- Fixed inner half of a recirculating ball guide for an air slide's table.
- Datum: rear locating pin X 0, centre line Y 0, seat on the aluminium frame Z 0.
- Frame: 4 mm pins at X 0 and 16, standing 5 mm up; M4 screws of class 12.9 at X 7 and 34, tightened to 5 N m on a degreased seat. The head of a machine screw, 8.5 mm, must pass down at X 25.
- Balls 3 mm, up to 0.004 oversize: loaded rows at Y ±14.75, Z 5.5, 14 balls at 3.08 pitch, contacts at 45°. They return at Y ±9.75, same height.
- Moulded end covers: M2 screws at Y ±5.5, Z 2.8, with spigots 3.8 in diameter and 0.8 long. Balls may leave their turns 0.25 off line.
- The table's channel is 30 wide with its roof at Z 9.5 and a 1 mm radius in its upper corners. Block length must lie within X -4 to 40.
- Hardest knock: 38 N m of yaw, plus pitch from the tooling.
- 2,000 a year.

Of the 14 balls in a row the outer two stand in the ramps and carry nothing. Yaw of 38 N m over the other 12 puts about 340 N on the end contacts, and pitch adds to that, so the raceways need a hardened skin. I mill the block from 16MnCr5 flat bar, case harden it, and grind base, pin holes and raceways afterwards. Grinding the pin holes takes out the distortion of hardening, so that they meet the frame's pins. The pins only place the block: m6 in H7 can leave 0.008 mm of play, and friction under the M4 screws must hold it when the stop twists it. At 5 N m each screw clamps with about 6.2 kN, 13.5 mm from the middle of the pair, so 38 N m needs a friction coefficient of 38,000 / (2 × 6,200 × 13.5) = 0.23. An oiled seat, at 0.1 to 0.15, would slip, so it must be degreased.

It is 42 mm long, 29 mm wide and 9 mm high, 0.5 mm clear of the channel's walls and roof and 0.29 mm clear of its rounded corners. Return holes of 3.3 mm are drilled from both ends and leave 1.55 mm of steel to the raceway's root.

Each raceway is a gothic arch of 1.56 mm flank radius. Toward each end it falls away by 0.01 mm, so that a ball takes up load by degrees, then opens in a 1 mm ramp that gathers balls arriving off line.

The M4 heads are sunk 4.4 mm, and a 9 mm hole passes the machine screw's head.

CAD program (CadQuery, mm):

```python
"""Guide block. Origin: rear face, centre line, underside; the rear locating pin is at X 3.5.

BLOCK_X, BLOCK_SCREW_X, PIN_X and MOUNT_X count from the frame's rear face, BALL_Z from the frame's base.
"""

import math
import cadquery as cq

EDGE = 0.3  # broken edges and hole mouths
END_PLAY = 0.2  # room above the pins in their holes
DRILL_POINT = 140
SINK_EDGE = 0.2
M4_CLEAR, M4_SINK = 4.5, 7.4
BODY_H = 21
HOLE_PITCH = 48
MOUNT_X = 19
BALL_D, BALL_Y, BALL_Z = 3, 14.75, 26.5  # picked in grades of 0.001 to be 0.001 to 0.004 oversize: a preload of 46 N a contact at most
RACE_R = 0.52 * BALL_D  # of each flank
RACE_RELIEF, RACE_ROOT = 0.6, 1.8  # grease groove at the root of each arch: its width, and its floor from the balls' centres
ENTRY, ENTRY_L = 0.4, 1  # ramps at the raceways' ends gather the balls, which leave a turn up to 0.25 off line
CROWN, CROWN_L = 0.01, 4  # toward its ramps the block's raceway falls away, so that a ball takes up its load by degrees
TURN_R, RETURN_D = 2.5, 3.3
BLOCK_X, BLOCK_L, BLOCK_W, BLOCK_H = 38.5, 42, 29, 9
BLOCK_SCREW_X, BLOCK_SINK = (49, 76), 4.4
BLOCK_ACCESS_D = 9  # room for the head of the front mounting screw
PIN_X, PIN_D, PIN_L, PIN_PILOT = (42, 58), 4, 10, 3.8  # m6 pins in H7 holes, shut in between body and block; the block's holes are ground after hardening
COVER_SCREW_Y = 5.5
COVER_SCREW_DOWN = 2.7
COVER_TAP_D, COVER_TAP_PITCH, COVER_TAP_DEEP, COVER_TAP_DRILLED = 2, 0.4, 5.3, 6.2  # a tapped hole: the tap goes to deep, the core hole to drilled
SPIGOT_D, SPIGOT_L = 4, 0.8
MOUNTS_X = (MOUNT_X, MOUNT_X + HOLE_PITCH)
ARCH_OFFSET = (RACE_R - BALL_D / 2) * math.cos(math.radians(45))  # of a flank's centre from the ball's, across and upright
RETURN_Y = BALL_Y - 2 * TURN_R
DOWN = (0, 0, -1)
FORWARD = (1, 0, 0)
BACK = (-1, 0, 0)


def holes(body, mouths, facing, *steps, edge=EDGE, point=False):
    """Cuts a stepped hole, (diameter, depth) from the mouth inward, at each mouth in a face that looks along facing."""
    corners, top = [(0, 0), (steps[0][0] / 2 + edge, 0)], edge
    for d, deep in steps:
        corners += [(d / 2, -top), (d / 2, -deep)]
        top = deep
    corners.append((0, -top - point * steps[-1][0] / 2 / math.tan(math.radians(DRILL_POINT / 2))))
    cutter = cq.Workplane("XZ").polyline(corners).close().revolve(360, (0, 0, 0), (0, 1, 0)).val()
    for mouth in mouths:
        body = body.cut(cq.Workplane(obj=cutter.moved(cq.Plane(mouth, normal=facing).location)))
    return body


def flank_centres(row, z):
    """The centres of an arch's two flanks, as (y, z). row: -1 near, 1 far."""
    return [(row * (BALL_Y + ARCH_OFFSET), z + k * ARCH_OFFSET) for k in (-1, 1)]


def block_flank():
    """A flank's radius along the block, as (radius, x), with ramp and crowning at both ends."""
    end = [(RACE_R + ENTRY, 0), (RACE_R + CROWN, ENTRY_L), (RACE_R, CROWN_L)]
    return end + [(r, BLOCK_L - x) for r, x in reversed(end)]


def raceways(body, z, flank):
    """Cuts the gothic arches of both rows of balls, with their grease grooves."""
    length = flank[-1][1]
    for row in (-1, 1):
        lower, upper = [
            cq.Workplane("XY", origin=(0, y, level))
            .polyline([(0, 0), *[(x, row * r) for r, x in flank], (length, 0)])
            .close()
            .revolve(360, (0, 0, 0), (1, 0, 0))
            for y, level in flank_centres(row, z)
        ]
        groove = cq.Workplane("XY", origin=(length / 2, row * BALL_Y, z)).box(length, 2 * RACE_ROOT, RACE_RELIEF)
        body = body.cut(lower.intersect(upper)).cut(groove)
    return body


race_z = BALL_Z - BODY_H
block = cq.Workplane("XY").box(BLOCK_L, BLOCK_W, BLOCK_H, centered=(False, True, False))
block = raceways(block, race_z, block_flank())
for x, facing in ((0, BACK), (BLOCK_L, FORWARD)):
    block = holes(block, [(x, s * RETURN_Y, race_z) for s in (-1, 1)], facing, (RETURN_D, BLOCK_L / 2))
    block = holes(block, [(x, s * COVER_SCREW_Y, race_z - COVER_SCREW_DOWN) for s in (-1, 1)], facing, (SPIGOT_D, SPIGOT_L + SINK_EDGE),
                  (COVER_TAP_D, COVER_TAP_DEEP), (COVER_TAP_D - COVER_TAP_PITCH, COVER_TAP_DRILLED), edge=SINK_EDGE, point=True)

top_face = cq.Workplane("XY", origin=(0, 0, BLOCK_H))
block = (
    block.copyWorkplane(top_face)
    .pushPoints([(x - BLOCK_X, 0) for x in BLOCK_SCREW_X])
    .cboreHole(M4_CLEAR, M4_SINK, BLOCK_SINK)
)
block = (
    block.copyWorkplane(top_face)
    .pushPoints([(MOUNTS_X[1] - BLOCK_X, 0)])
    .hole(BLOCK_ACCESS_D)
)
block = holes(block, [(x - BLOCK_X, 0, 0) for x in PIN_X], DOWN, (PIN_D, PIN_L / 2 + END_PLAY), (PIN_PILOT, PIN_L / 2 + 1), point=True)

result = block
```
